The tyre for a small luggage trolley wheel is yours. The wheel's centre is moulded in PP. Its rim is 72 mm in diameter and 24 mm wide, and tapers by 1° from mid-width to each side. Round the middle runs a ridge 77 mm in diameter, 2 mm wide at its root. The trolley's axle sits 44 mm above the floor, so that is the rolling radius.

Each wheel carries about 155 N on paving, station floors and kerbs, in rain and winter salt. The tyre must run quietly and must not creep round or come off sideways. It may not be wider than the rim, because the trolley's frame stands only 1.5 mm beside it. Two wheels per trolley make 200,000 tyres a year.

TPE is soft enough to run quietly and can be injection moulded straight over the PP centre. At 200,000 a year this saves stretching on a separate ring. The material closes round the rim's ridge, which holds it sideways; its grip on the rim resists creep.

The section is solid, 8 mm thick from the 72 mm rim to the 88 mm tread, with about 5.5 mm left over the ridge. It is 24 mm wide at the rim and narrows by 0.3 mm on each side towards the tread, so the mould's slides, which form the tread and the flanks, draw off outwards without dragging. The tread's edges are rounded at 1.5 mm.

Four grooves of 0.8 mm radius run round the tread at a 4.6 mm pitch. They are undercuts for halves that open along the axis, so two slides form them from the sides.

CAD program (CadQuery, mm):

```python
"""Tyre."""

from math import radians, tan
import cadquery as cq

WHEEL_D, WHEEL_W = 88, 24
RIM_D = 72
WHEEL_WALL, RIM_KEY = 2.5, 2.5
GROOVES, GROOVE_PITCH, GROOVE_R = 4, 4.6, 0.8
TYRE_TAPER, SHOULDER_R = 0.3, 1.5
DRAFT = 1

half, web = WHEEL_W / 2, WHEEL_WALL / 2
draft = half * tan(radians(DRAFT))

tyre = (
    cq.Workplane("XZ")
    .polyline([
        (RIM_D / 2, -half),
        (WHEEL_D / 2, TYRE_TAPER - half),
        (WHEEL_D / 2, half - TYRE_TAPER),
        (RIM_D / 2, half),
        (RIM_D / 2 + draft, 0.8 * web),
        (RIM_D / 2 + RIM_KEY, 0.7 * web),
        (RIM_D / 2 + RIM_KEY, -0.7 * web),
        (RIM_D / 2 + draft, -0.8 * web),
    ])
    .close()
    .revolve(360, (0, 0, 0), (0, 1, 0))
    .edges(cq.selectors.RadiusNthSelector(-1))
    .fillet(SHOULDER_R)
)

grooves = (
    cq.Workplane("XZ")
    .center(WHEEL_D / 2, 0)
    .rarray(1, GROOVE_PITCH, 1, GROOVES)
    .circle(GROOVE_R)
    .revolve(360, (-WHEEL_D / 2, 0, 0), (-WHEEL_D / 2, 1, 0))
)

result = tyre.cut(grooves)
```
